A rotary table has to come back to the same line each time it is bolted to a milling machine. Two guide blocks under its base do this.

- Above: a keyway in the base's underside, 14 mm wide and 5 mm deep, with an M6 thread 11 mm deep in its floor for each block.
- Below: the machine's T-slot, 14 mm wide, which the block must enter by about 5 mm and fit without shake.
- Load: hold-down bolts normally carry the cut. If they slip, one block may take 3,500 N across the slot.
- The blocks are dropped into the slot under a heavy unit on a crane, among chips and coolant.
- Quantity: 600 a year, two per table.

The fit in both slots decides this piece, so the two long sides are ground to 14 h7 after hardening. C45 steel at 45 HRC resists dents from chips and from landing on the slot's edge. Blackening gives some protection from rust.

The block is 10 mm high: 5 mm fills the keyway and 5 mm enters the T-slot. It is 25 mm long, and its chamfers leave 4.5 mm of height bearing in the slot, so a slip load of 3,500 N presses on 25 × 4.5 = 112.5 mm², or 31 MPa, far below what the steel bears.

One M6 screw holds it, since the keyway already stops it from turning. The 11 mm counterbore is 6.5 mm deep and hides the 6 mm head, so nothing touches the floor of the slot. Below the head 3.5 mm of steel remains.

With sharp edges, the block would enter the slot only if the table came down within a few hundredths of a millimetre of its line. Otherwise its hard edges would catch on the slot's rim, and they could cut hands. So the four long edges have chamfers of 0.5 mm × 45°, measured after grinding, which let the table be up to 0.5 mm off to either side, and the other edges are broken. This leaves 1 mm of wall beside the counterbore's mouth.

The part in FreeCAD (millimetres):

```python
"""Guide block, drawn upside down: z = 0 lies on the keyway's floor, and the counterbored face at z = 10 points down into the T-slot."""

import FreeCAD as App
import Part
from FreeCAD import Vector

GUIDE = (25, 14, 10)  # guide block 14 h7 for a T-slot 14, half of it in the keyway
GUIDE_HOLE = 6.6
SINK = (11, 6.5)  # diameter, depth
CHAMFER = 0.5  # lead-in on the four long edges, measured after grinding; the other edges are only broken

length, width, height = GUIDE
block = Part.makeBox(length, width, height, Vector(-length / 2, -width / 2, 0))
long_edges = [edge for edge in block.Edges if edge.Length > width + 1]
block = block.makeChamfer(CHAMFER, long_edges)

hole = Part.makeCylinder(GUIDE_HOLE / 2, height)
sink = Part.makeCylinder(SINK[0] / 2, SINK[1], Vector(0, 0, height - SINK[1]))
block = block.cut(hole).cut(sink)

result = block
Part.show(result)
```
